Sixty a year of the gear that drives a carriage along a rack.

The rack is module 2 with a 20° pressure angle, hardened and 20 mm wide. Its pitch line is 20 mm from the axis of the reducer's shaft. Measured down from the reducer's mounting face, the rack lies from 29.5 to 49.5 mm, on a welded seat that wanders slightly in height. Your part must stay clear of that seat.

The shaft is 16 mm across and ends 44 mm below the face. It has a 5 mm key from 15 to 43 mm, whose top is 10 mm from the axis. A pilot ring takes the first 3 mm below the face. A guard behind the gear leaves a radius of 24 mm.

The thrust is 400 N in normal work and 1,000 N in a jam, at up to 8 m/min in both directions. A spring keeps the teeth in mesh. Metal dust gets in.

A 20 mm pitch radius at module 2 means 20 teeth, enough to avoid undercut. The tip diameter is 44 mm and clears the guard by 2 mm.

The toothed part is 22 mm long. Set 3 mm above the rack's seat, it keeps 17 mm in mesh. At 1,000 N, root bending is 1,000 / (17 x 2 x 0.32), or about 92 MPa. That suits C45, and the teeth are induction hardened against dust and the hard rack. The tooth gaps are cut 0.1 mm over their nominal width for backlash.

Above the teeth a plain 32 mm hub brings the length to 36 mm. It holds an M5 set screw that presses on the key and stops the gear sliding along the shaft. The keyway reaches 10.3 mm from the axis, which leaves about 7 mm of metal under the tooth roots.

The blank is turned and hobbed, then the keyway is broached.

CAD program (CadQuery, mm):

```python
"""Pinion. z = 0 is its lower, toothed end, 46.5 mm below the reducer's mounting face; z points up toward that face."""

from math import acos, cos, pi, radians, sin, tan
import cadquery as cq

MODULE = 2
PINION_TEETH = 20
BACKLASH = 0.1
PINION_R, PINION_FACE, PINION_L, PINION_HUB = MODULE * PINION_TEETH / 2, 22, 36, 32
OUTPUT_SHAFT = 16
OUTPUT_KEY = 5
KEY_TOP = 10
KEY_PLAY = 0.3
LEAD_IN = 0.5

base, tip, root = PINION_R * cos(radians(20)), PINION_R + MODULE, PINION_R - 1.25 * MODULE
hub, bore = PINION_HUB / 2, OUTPUT_SHAFT / 2


def flank(r, side):
    """A point of the gap's involute flank."""
    roll = acos(min(base / r, 1))
    angle = (pi * MODULE / 2 + BACKLASH) / (2 * PINION_R) + tan(roll) - roll - tan(radians(20)) + radians(20)
    return r * cos(angle), side * r * sin(angle)


radii = [base + (tip + 0.5 - base) * (k / 5) ** 1.5 for k in range(6)]
gap = (
    cq.Workplane("XY")
    .moveTo(*flank(root, -1))
    .lineTo(*flank(base, -1))
    .spline([flank(r, -1) for r in radii[1:]], includeCurrent=True)
    .lineTo(*flank(radii[-1], 1))
    .spline([flank(r, 1) for r in radii[-2::-1]], includeCurrent=True)
    .lineTo(*flank(root, 1))
    .close()
    .extrude(PINION_FACE)
)
gaps = (
    cq.Workplane("XY")
    .polarArray(0, 180 / PINION_TEETH, 360, PINION_TEETH)
    .eachpoint(lambda loc: gap.val().moved(loc))
)

blank = (
    cq.Workplane("XZ")
    .polyline([
        (tip - LEAD_IN, 0),
        (tip, LEAD_IN),
        (tip, PINION_FACE - LEAD_IN),
        (tip - LEAD_IN, PINION_FACE),
        (hub, PINION_FACE),
        (hub, PINION_L - LEAD_IN),
        (hub - LEAD_IN, PINION_L),
        (bore + LEAD_IN, PINION_L),
        (bore, PINION_L - LEAD_IN),
        (bore, LEAD_IN),
        (bore + LEAD_IN, 0),
    ])
    .close()
    .revolve(360, (0, 0, 0), (0, 1, 0))
)

# DIN 6885 keyway
keyway = cq.Workplane("XY").box(KEY_TOP + KEY_PLAY, OUTPUT_KEY, PINION_L, centered=(False, True, False))
screw_hole = (
    cq.Workplane("YZ", origin=(0, 0, (PINION_FACE + PINION_L) / 2))
    .circle(5 / 2)
    .extrude(PINION_HUB)
)

result = blank.cut(gaps).cut(keyway).cut(screw_hole)
```
